This deck carries machinery at the tail of a drill rig. Distances run forward from the tail edge and sideways from the middle (left positive), in mm.

- It lies on frame sides at ±400 to ±450 and a tail plate 30 thick. It ends at 1,930 forward; the covers' inner faces are at ±1,096.
- Bolt patterns, length × width: engine (645 kg) M16, 560 × 980 at 1,430/0; radiator M12, 560 × 240 at 1,150/860; cabinet M12, 690 × 240 at 1,170/-860; compressor M12, 560 × 260 at 400/-830; silencer M12, 400 × 300 at 400/830; valve M10, two at 200 pitch, 1,660/650. Feet are 15 thick; M16 bolts are 40 long.
- The engine, 420 wide, hangs 300 below the deck.
- A cable reel, 880 across and 580 wide, turns 340 above the deck at 500. Its stands start at ±350.
- Jack legs, 150 square hollow section with 10 walls, come up flush with the deck's top at 1,680/±890.
- Earth screw M8 at 1,515/-600.
- 40 a year.

Engine and reel both dip below the deck, so the middle must be open. I cut the deck as a U from one 20 mm S355 plate: two side strips, joined at the tail by a bar 50 mm wide that lies on the tail plate.

The slot is 680 mm wide. The reel's 580 pass through it, and the reel stands at ±350 still have steel beneath them. The strips cover both frame sides, where the deck is welded.

The six machines with bolt patterns are bolted from above into tapped holes, 22 in all and one more for the earth screw. Nobody has to hold a nut under the frame. At 20 mm the plate gives an M16 bolt 1.25 diameters of thread.

Laser cutting gives the outline and the two 153 mm square openings for the jack legs. The threads are drilled and tapped afterwards.

The two openings are wider than the legs because hollow section may be 1% oversize: a leg of 151.5 mm won't enter a close opening of 150.1 mm, but has 0.75 mm to spare on each side in this one. The openings' corners are 10 mm, sharper than the legs' 15 to 20 mm, so that they don't catch. A jig centres the legs, and the weld bridges the gap of about 1.5 mm on each side and 4 to 6 mm at the corners.

CAD program (CadQuery, mm):

```python
"""Lower deck. Its top lies on z = 0 and its tail edge on x = -6300; x runs forward, and y to the left from the middle."""

import cadquery as cq

SIDES = (-1, 1)
HALF_WIDTH = 1100
DECK_T = 20
REAR_FROM = -6300
RISER_X = -4370
LEG_W = 150
LEG_WAY, LEG_WAY_R = LEG_W + 3, 10  # opening for a leg that may be 1% oversize, and its corners
JACK_Y = 890
REAR_JACK_X = -4620
SKIN_T = 4
STAND_Y = 350
DECK_EARTH = (-4785, -600)
MOUNTS = {  # where each unit stands, and the bolts in its foot
    "Diesel engine": ((-4870, 0), 16, (560, 980)),
    "Carrier valve": ((-4640, 650), 10, (200, 0)),
    "Radiator": ((-5150, 860), 12, (560, 240)),
    "Cabinet floor": ((-5130, -860), 12, (690, 240)),
    "Compressor": ((-5900, -830), 12, (560, 260)),
    "Exhaust purifier": ((-5900, 830), 12, (400, 300)),
}


def foot_holes(at, holes):
    (x, y), (length, width) = at, holes
    return sorted({(x + sx * length / 2, y + sy * width / 2) for sx in SIDES for sy in SIDES})


w = HALF_WIDTH - SKIN_T
deck_length = RISER_X - REAR_FROM

stand_way = (
    cq.Workplane("XY", origin=(REAR_FROM + 50, 0, -DECK_T))
    .box(deck_length - 50, 2 * (STAND_Y - 10), DECK_T, centered=(False, True, False))
    .edges("|Z and <X")
    .fillet(30)
)
leg_ways = (
    cq.Workplane("XY")
    .pushPoints([(REAR_JACK_X, s * JACK_Y) for s in SIDES])
    .rect(LEG_WAY, LEG_WAY)
    .extrude(-DECK_T)
    .edges("|Z")
    .fillet(LEG_WAY_R)
)
deck = (
    cq.Workplane("XY")
    .center(REAR_FROM + deck_length / 2, 0)
    .rect(deck_length, 2 * w)
    .extrude(-DECK_T)
    .cut(stand_way)
    .cut(leg_ways)
)

# Tapped holes for all that stands on the deck
for at, bolt, holes in MOUNTS.values():
    deck = deck.cut(
        cq.Workplane("XY").pushPoints(foot_holes(at, holes)).circle(bolt / 2).extrude(-DECK_T)
    )
deck = deck.cut(cq.Workplane("XY").pushPoints([DECK_EARTH]).circle(8 / 2).extrude(-DECK_T))

result = deck
```
